Inside a robot's upper arm, a gearmotor turns the forearm about the arm's length. This part serves at two places on that axis: it holds the motor at one and the angle sensor at the other. One design should do both.

1. Room: a rectangular tube, 44 x 34 mm inside, centred on the axis.
2. Motor: 32 mm across, with a pilot of 16 x 2 mm and four M3 threads on a 26 mm circle. A coupling turns from 6 mm in front of its face, 26 mm across at that end and 30 mm at its widest.
3. Sensor: a ring 20 mm across on a 10 mm shaft that passes through, with two M2 screws 13 mm from the axis along the tube's long side.
4. Both places are clamped by the same four M3 screws, 36 x 26 mm apart, the longer way along the tube's long side.
5. The sensor's 2 mm lead runs along the middle of one short wall, past the motor.
6. Torque: up to 6 N m.

Four a robot, 40 a year.

Both jobs share the four clamp screws, so I put both hole patterns into one plate and stock a single piece. It is 3 mm aluminium 6061-T6, laser-cut and drilled.

At 42 x 33 mm it clears the tube by 0.5 mm or more on every side. The middle hole of 16.2 mm centres the motor's pilot, and at the other place lets the 10 mm shaft through. The motor's four holes are countersunk, so the screw heads lie under the face and the 3 mm in front of the coupling stays free.

The sensor's M2 holes are tapped, about seven threads in 3 mm. A notch 8 mm wide and 4 mm deep in one short edge passes the lead, which would not fit through the 1 mm gap at the wall.

At 6 N m, each motor screw carries 6 / (4 x 0.013) = 115 N, little for M3.

CAD program (FreeCAD, mm):

```python
"""Twist plate."""

import math

import FreeCAD as App
import Part
from FreeCAD import Vector

CLEARANCE = {2: 2.4, 2.5: 2.9, 3: 3.4, 4: 4.5, 5: 5.5, 6: 6.6, 8: 9}
SUNK_HEAD, SUNK_DEEPER = 6.72, 0.3  # ISO 10642 M3, and how far it lies under the face
ARM_MOTOR_PILOT, ARM_MOTOR_CIRCLE, ARM_MOTOR_SCREWS = 16, 26, 4
PILOT_PLAY = 0.2
TWIST_POT_EARS = 13  # hollow-shaft potentiometers
SHEET_T = 3
TUBE = (40, 50)
TUBE_WALL = 3
BLOCK_CORNERS = (36, 26)
TWIST_BLOCK = (43, 33, 37.5)
TWIST_CORNER = 2
TWIST_CHANNEL = (8, 6)
TWIST_BACK = TUBE_WALL - TUBE[1] / 2


def circle_of(d, count, start=0):
    angles = [math.radians(start + 360 * k / count) for k in range(count)]
    return [(d / 2 * math.cos(a), d / 2 * math.sin(a)) for a in angles]


def grid(w, h):
    """The corners of a rectangle, or the ends of a line if one size is 0."""
    return sorted({(i * w / 2, j * h / 2) for i in (-1, 1) for j in (-1, 1)})


def through(t, points, d):
    """Holes through a plate whose middle is z = 0."""
    return [Part.makeCylinder(d / 2, t + 2, Vector(x, y, -t / 2 - 1)) for x, y in points]


def sunk(t, points):
    mouth = SUNK_HEAD / 2 + SUNK_DEEPER
    return [Part.makeCone(mouth + 1, 1, mouth, Vector(x, y, t / 2 + 1), Vector(0, 0, -1)) for x, y in points]


def oblong(x0, x1, y0, y1, r, t):
    """A block with rounded upright edges, its middle at z = 0."""
    block = Part.makeBox(x1 - x0, y1 - y0, t, Vector(x0, y0, -t / 2))
    upright = [e for e in block.Edges if abs(e.CenterOfMass.z) < 1e-6]
    return block.makeFillet(r, upright)


motor_bolts = circle_of(ARM_MOTOR_CIRCLE, ARM_MOTOR_SCREWS, 45)
pot_bolts = grid(2 * TWIST_POT_EARS, 0)

MOTOR_PLATE_HOLES = (through(SHEET_T, [(0, 0)], ARM_MOTOR_PILOT + PILOT_PLAY)
                     + through(SHEET_T, motor_bolts, CLEARANCE[3]) + sunk(SHEET_T, motor_bolts)
                     + through(SHEET_T, grid(*BLOCK_CORNERS), CLEARANCE[3]))
TWIST_PLATE_HOLES = MOTOR_PLATE_HOLES + through(SHEET_T, pot_bolts, 2)

# One carries the twist's motor and one its angle sensor, whose lead passes the notches
front = TWIST_BACK + TWIST_BLOCK[0]

plate = oblong(TWIST_BACK + 1, front, -TWIST_BLOCK[1] / 2, TWIST_BLOCK[1] / 2, TWIST_CORNER, SHEET_T)
notch = oblong(front - 4, front + 4, -TWIST_CHANNEL[0] / 2, TWIST_CHANNEL[0] / 2, 2, SHEET_T + 2)

result = plate.cut(notch)
for hole in TWIST_PLATE_HOLES:
    result = result.cut(hole)
result = result.removeSplitter()
Part.show(result)
```
